Inside an outdoor vehicle's hull, in filtered but sometimes damp air, this part holds a 126 x 150 mm circuit board with fixing holes on 116 x 140 mm, and two network units of 50 x 60 x 50 mm, each with screw ears 66 mm apart; 100 are needed a year. It stands on four rubber mounts with M6 studs on a 140 x 250 mm pattern, on which 80 mm spacers also carry a separate lid, and it comes in through a hatch opening 370 mm wide. Thirteen thin cables arrive from one long side through a bought split grommet that needs a 164 x 28 mm cut-out.

I fold the box from one 1.9 mm sheet of 5052, which is light on its rubber mounts and needs no tool. It measures 190 x 300 x 80 mm. The two network units lie side by side across one end and the board takes the rest, between the mounts. With 300 mm across the hatch, 35 mm is left on each side.

The floor has 6.6 mm holes for the mounts, 4.5 mm holes for the units' ears, and four 4.2 mm holes for press-in standoffs under the board. The grommet's cut-out is in a long wall, centred 48 mm up, which leaves 18 mm of sheet above it.

The corners are relieved at the bends and not welded, so the box isn't watertight, and the board needs its own protection against dew. The spacers stand on the 1.9 mm floor, so the lid sits 1.9 mm above the walls.

The model, in FreeCAD:

```python
"""Electronics box."""

import FreeCAD as App
import Part
from FreeCAD import Vector

LIGHT = 1.9
CLEAR = {3: 3.4, 4: 4.5, 6: 6.6, 8: 9, 10: 11, 12: 13, 16: 16.5, 20: 21, 22: 22.5}
CLINCH_HOLE = {3: 4.2, 4: 5.4, 6: 8.7}
MOUNTS = (140, 250)
EAR = 8
NETWORK_UNIT = (50, 60, 50)  # length, width, height
E_BOX = (190, 300, 80)
NETWORK_AT = [(42, -80), (-42, -80)]
BOARD_Y = 60
BOARD_HOLES = (116, 140)
ENTRY_ZS = (42, 54)
ENTRY_PITCH = 16
ENTRY_CUT = (164, 28)
ENTRY_YS = [116 - k * ENTRY_PITCH for k in range(10)]
ENTRY_Y, ENTRY_Z = sum(ENTRY_YS) / len(ENTRY_YS), sum(ENTRY_ZS) / 2


def grid(size):
    """The corners of a centred rectangle."""
    return [(i * size[0] / 2, j * size[1] / 2) for i in (1, -1) for j in (1, -1)]


def ears(case):
    """The two screw holes of a flanged case."""
    return [(s * (case[0] / 2 + EAR), 0) for s in (1, -1)]


def ear_holes(units):
    return [(place[0] + x, place[1] + y) for place, case in units for x, y in ears(case)]


def holes(points, d):
    """Drills through the floor of the box."""
    return [Part.makeCylinder(d / 2, LIGHT + 2, Vector(x, y, -1)) for x, y in points]


def block(length, width, z0, z1, at=(0, 0)):
    return Part.makeBox(length, width, z1 - z0, Vector(at[0] - length / 2, at[1] - width / 2, z0))


def trough(width, length, z0, z1, radius):
    """A block along Y with its two long bottom edges rounded."""
    body = block(width, length, z0, z1)
    edges = [e for e in body.Edges
             if abs(e.CenterOfMass.z - z0) < 1e-6 and abs(e.CenterOfMass.y) < 1e-6]
    return body.makeFillet(radius, edges)


def channel(width, height, t, length):
    """A U along Y with its back on z = 0, bent at an inner radius of its thickness."""
    outer = trough(width, length, 0, height, 2 * t)
    return outer.cut(trough(width - 2 * t, length, t, height, t))


def pan(size, t):
    """A tray with four flanges, relieved at the corners."""
    length, width, height = size
    relief = 3 * t
    tray = channel(length, height, t, width - 2 * relief)
    cross = channel(width, height, t, length - 2 * relief)
    parts = [cross.rotated(Vector(0, 0, 0), Vector(0, 0, 1), 90)]
    for s in (1, -1):  # above the reliefs the flanges reach into the corners
        parts.append(block(t, width - 2 * t - 0.6, relief, height, (s * (length - t) / 2, 0)))
        parts.append(block(length - 2 * t - 0.6, t, relief, height, (0, s * (width - t) / 2)))
    return tray.multiFuse(parts).removeSplitter()


def entry():
    """The rounded cable entry through the +X flange."""
    length, height = ENTRY_CUT
    x = E_BOX[0] / 2 - LIGHT
    body = Part.makeBox(LIGHT, length, height, Vector(x, ENTRY_Y - length / 2, ENTRY_Z - height / 2))
    edges = [e for e in body.Edges if abs(e.CenterOfMass.x - (x + LIGHT / 2)) < 1e-6]
    return body.makeFillet(4, edges)


cuts = holes(grid(MOUNTS), CLEAR[6])
cuts += holes(ear_holes([(place, NETWORK_UNIT) for place in NETWORK_AT]), CLEAR[4])
cuts += holes([(x, y + BOARD_Y) for x, y in grid(BOARD_HOLES)], CLINCH_HOLE[3])
cuts.append(entry())

box = pan(E_BOX, LIGHT).cut(cuts)

result = box
Part.show(result)
```
